Design the fixed core of a 16 mm outrunner motor for a small quadcopter. Heights are in mm from the face that stands on the frame.

- Two bearings, 2 x 5 x 2.5: the lower one's underside at 0, the upper one's top at 7.6. The rotor's thrust, 1.8 N upward, comes in through the lower bearing.
- Wound stator: bore 6.44, core from 3.3 to 7.3, its winding reaching down to 2.5.
- Frame: round recess of 14.9, four M2 screws from below on a 9 circle, entering 2.0.
- The rotor's ring turns above 3.1, outside diameter 15.5. Three leads of 0.9 must get out under it.
- Torque 10 mN m, 23 peak, at up to 76,000 rpm.
- 20,000 a year.

At 76,000 rpm the two bearings must share one axis, so I turn both seats in a single chucking. The material is 7075 aluminium, anodised: light, and strong enough for short M2 threads.

Each seat is 4.99 mm for a press fit. Between them the bore narrows to 4.3 mm. That leaves a shoulder against which thrust pulls the lower bearing. The tube is 6.4 mm outside, 0.7 mm thick round the upper bearing, and a 6.9 mm step sets the stator at its height.

The flange is 14.6 mm across and 2 mm thick, so the screws end flush with its top, 0.5 mm below the winding. A screw 1 mm longer would touch it. Four scallops in the flange's edge, cut with a 4.76 mm tool, save weight and let the leads out.

The model, in CadQuery:

```python
"""Motor base."""

import cadquery as cq

BASE_D, BASE_T, MOUNT_PCD = 14.6, 2, 9  # four M2 on a 9 mm circle
BASE_VENT_D, BASE_VENT_PCD = 4.763, 13.2  # scallops of a 3/16 inch cutter
BEARING_W = 2.5
BEARING_SEAT_D = 4.99  # N7
TUBE_D, TUBE_TOP, TUBE_WAIST, STEP_D = 6.4, 7.6, 4.3, 6.9
STATOR_Z = 3.3
CHAMFER = 0.2


def turned(points):
    """A solid of revolution about z from (radius, z) corners."""
    return cq.Workplane("XZ").polyline(points).close().revolve(360, (0, 0, 0), (0, 1, 0))


MOUNT_HOLES = cq.Workplane("XY").polarArray(MOUNT_PCD / 2, 45, 360, 4).circle(1).extrude(BASE_T)  # M2
BASE_VENTS = cq.Workplane("XY").polarArray(BASE_VENT_PCD / 2, 0, 360, 4).circle(BASE_VENT_D / 2).extrude(BASE_T)

seat, waist = BEARING_SEAT_D / 2, TUBE_WAIST / 2
base = (
    turned([
        (seat + CHAMFER, 0), (BASE_D / 2 - CHAMFER, 0), (BASE_D / 2, CHAMFER), (BASE_D / 2, BASE_T - CHAMFER), (BASE_D / 2 - CHAMFER, BASE_T),
        (STEP_D / 2, BASE_T), (STEP_D / 2, STATOR_Z), (TUBE_D / 2, STATOR_Z), (TUBE_D / 2, TUBE_TOP - CHAMFER), (TUBE_D / 2 - CHAMFER, TUBE_TOP),
        (seat + CHAMFER, TUBE_TOP), (seat, TUBE_TOP - CHAMFER), (seat, TUBE_TOP - BEARING_W), (waist, TUBE_TOP - BEARING_W),
        (waist, BEARING_W), (seat, BEARING_W), (seat, CHAMFER)])
    .cut(MOUNT_HOLES)
    .cut(BASE_VENTS)
)

result = base
```
